This gear turns the output shaft of a robot-arm servo.

- It must pass 11.8 N·m at the peak and 2.9 N·m steadily, in both directions.
- Driving pinion: 11 teeth, module 0.8, 20°, profile shift +0.35, hardened, 10.65 mm wide, 17.6 mm from the output axis. Reduction 3 : 1.
- Shaft: seat turned to 9.03 mm in diameter, with a knurl that stands 0.1 mm higher, below an 11 mm collar.
- The lower face runs on a steel thrust shim, 14 mm across.
- Another wheel turns 10.4 mm above the shim, and a neighbouring shaft leaves a radius of 13.9 mm.
- Greased for life; 3,000 pieces a year.

The reduction and centre distance give 33 teeth of module 0.8, with a profile shift of −0.35 to suit the pinion. The tip diameter becomes 27.4 mm, inside the free radius.

Width is what height allows. I take 10 mm of the 10.4 available, because the tooth force is 11.8 / 0.0132 = 894 N and every millimetre lowers the flank pressure. Even so it calls for case-hardened 16MnCr5, turned and hobbed before hardening.

The bore is 9 mm, ground through the hardened layer so that the knurl can cut into soft steel. At the peak the joint bears 11,800 / 4.5 = 2,620 N round its surface, about 10 MPa in shear, so no key is needed to weaken the shaft.

Both faces are flat and without a hub: one stops against the collar and holds the gear square, the other is the thrust face. The bore has 0.2 mm chamfers for pressing.

The model, in CadQuery:

```python
"""Output gear."""

import math
import cadquery as cq

PRESSURE_ANGLE, SHIFT, BACKLASH = 20, 0.35, 0.04
OUTPUT_MODULE = 0.8
OUTPUT_GEAR_TEETH = 33
OUTPUT_GEAR_W = 10
OUTPUT_SEAT = 9
BORE_CHAMFER = 0.2


def polar(centre, radius, degrees):
    return centre[0] + radius * math.cos(math.radians(degrees)), centre[1] + radius * math.sin(math.radians(degrees))


def slope(degrees):
    return math.tan(math.radians(degrees))


def turned(outline):
    """A solid of revolution about z from (radius, z) corners."""
    return cq.Workplane("XZ").polyline(outline).close().revolve(360, (0, 0, 0), (0, 1, 0))


def gear_bore(d, length):
    """A bore above z = 0, chamfered at both ends."""
    mouth = d / 2 + BORE_CHAMFER
    return turned([(0, 0), (mouth, 0), (d / 2, BORE_CHAMFER), (d / 2, length - BORE_CHAMFER), (mouth, length), (0, length)])


def tip_diameter(module, teeth, shift, helix=0, topping=0):
    return module * (teeth / math.cos(math.radians(helix)) + 2 + 2 * shift - 2 * topping)


def gear_outline(module, teeth, shift, helix=0, topping=0):
    """Involute teeth, the first one on +x."""
    pitch = module * teeth / math.cos(math.radians(helix)) / 2
    base = pitch * math.cos(math.radians(PRESSURE_ANGLE))
    tip = tip_diameter(module, teeth, shift, helix, topping) / 2
    root = tip - (2.25 - topping) * module
    thickness = math.pi * pitch / teeth + 2 * shift * module * slope(PRESSURE_ANGLE) - BACKLASH

    def half_angle(radius):
        roll, at_pitch = math.acos(min(base / radius, 1)), math.radians(PRESSURE_ANGLE)
        return math.degrees(thickness / 2 / pitch + math.tan(at_pitch) - at_pitch - math.tan(roll) + roll)

    foot = root + 0.3 * module  # where the round root meets the flank
    radii = [foot + (tip - foot) * k / 5 for k in range(6)]
    outline = cq.Workplane("XY").moveTo(*polar((0, 0), foot, -half_angle(foot)))
    for k in range(teeth):
        middle = 360 * k / teeth
        rising = [polar((0, 0), r, middle - half_angle(r)) for r in radii]
        falling = [polar((0, 0), r, middle + half_angle(r)) for r in reversed(radii)]
        outline = (
            outline.spline(rising[1:], includeCurrent=True)
            .threePointArc(polar((0, 0), tip, middle), falling[0])
            .spline(falling[1:], includeCurrent=True)
            .threePointArc(polar((0, 0), root, middle + 180 / teeth), polar((0, 0), foot, middle + 360 / teeth - half_angle(foot)))
        )
    return outline.close()


module = OUTPUT_MODULE
teeth = OUTPUT_GEAR_TEETH
width = OUTPUT_GEAR_W
seat = OUTPUT_SEAT

result = gear_outline(module, teeth, -SHIFT).extrude(width).cut(gear_bore(seat, width))
```
